The starboard pivot of a tilting camera cradle turns in a ball bearing and also drives an angle sensor. The cradle, with its cameras, weighs 0.6 kg and sees shocks of 24 N. Two pivots a year.

Distances run outboard from the cradle's middle:
- 25 to 30 mm: cradle wall, with a 6.03 mm hole for a glued joint.
- 36 to 41 mm: bearing, 6 × 13 × 5 mm, seated in an upright. Its inner ring is about 8.2 mm across at the face.
- 41 to 44 mm: a 10.5 mm opening in the upright.
- 46 to 62 mm: the sensor's coupling, bored 4.02 mm, with a set screw 4 mm from its inboard end. The sensor's own shaft reaches in as far as 54 mm.

The port pivot fixes the cradle endways. This one must take up the tolerances of wall, upright and platform, without shims.

Everything here is round and on one axis, so the pivot is turned from bar in one piece, 27.6 mm long. Stainless steel needs no coating, which would spoil the bearing fit.

An 8 mm collar runs from 30.4 to 36 mm and rests against the bearing. It touches only the inner ring. Inboard of it, a 6 mm end goes into the cradle's wall with about 0.02 mm of play for retaining compound. The collar stops 0.4 mm short of the wall. At assembly the pivot is pushed out against its bearing and the compound sets there, so that gap absorbs the tolerances.

The journal is turned to 6.006 mm, a light press in the bearing, and ends at 43 mm. A 4 mm stub continues to 53 mm: 7 mm inside the coupling, past its set screw, and 1 mm short of the sensor's shaft.

Taking all 24 N at 8.5 mm from the wall, bending is about 10 MPa.

The part in FreeCAD (millimetres):

```python
"""Starboard trunnion."""

import math
import FreeCAD as App
import Part
from FreeCAD import Vector

B686 = (6, 13, 5)
JOURNAL_OVER = 0.003
SMALL_SHAFT_R = 2
UPRIGHTS_X = (-36, 44)
CRADLE_W = 60
CRADLE_T = 5
TRUNNION_R, TRUNNION_GAP = B686[0] / 2 + JOURNAL_OVER, 0.4  # the starboard trunnion is glued with its collar against its bearing, which takes up the tolerances
COUPLING_X = 46
STARBOARD_TRUNNION = [(0, CRADLE_W / 2 - CRADLE_T + TRUNNION_GAP), (TRUNNION_R, CRADLE_W / 2 - CRADLE_T + TRUNNION_GAP, 0.4), (TRUNNION_R, CRADLE_W / 2 + TRUNNION_GAP),
                      (4, CRADLE_W / 2 + TRUNNION_GAP), (4, -UPRIGHTS_X[0]), (TRUNNION_R, -UPRIGHTS_X[0]), (TRUNNION_R, 2 + B686[2] - UPRIGHTS_X[0], 0.4),
                      (SMALL_SHAFT_R, 2 + B686[2] - UPRIGHTS_X[0]), (SMALL_SHAFT_R, COUPLING_X + 7, 0.3), (0, COUPLING_X + 7)]


def corners(rows):
    """A half section's corners, each chamfer as its two ends."""
    points = []
    for before, here, after in zip(rows[-1:] + rows[:-1], rows, rows[1:] + rows[:1]):
        if len(here) == 2:
            points.append(here)
            continue
        for other in (before, after):
            share = here[2] / math.dist(here[:2], other[:2])
            points.append((here[0] + share * (other[0] - here[0]), here[1] + share * (other[1] - here[1])))
    return points


def section(rows):
    """The half section as a face on XZ, to be revolved about Z."""
    points = [Vector(x, 0, z) for x, z in corners(rows)]
    return Part.Face(Part.makePolygon(points + points[:1]))


trunnion = section(STARBOARD_TRUNNION).revolve(Vector(0, 0, 0), Vector(0, 0, 1), 360)

result = trunnion
Part.show(result)
```
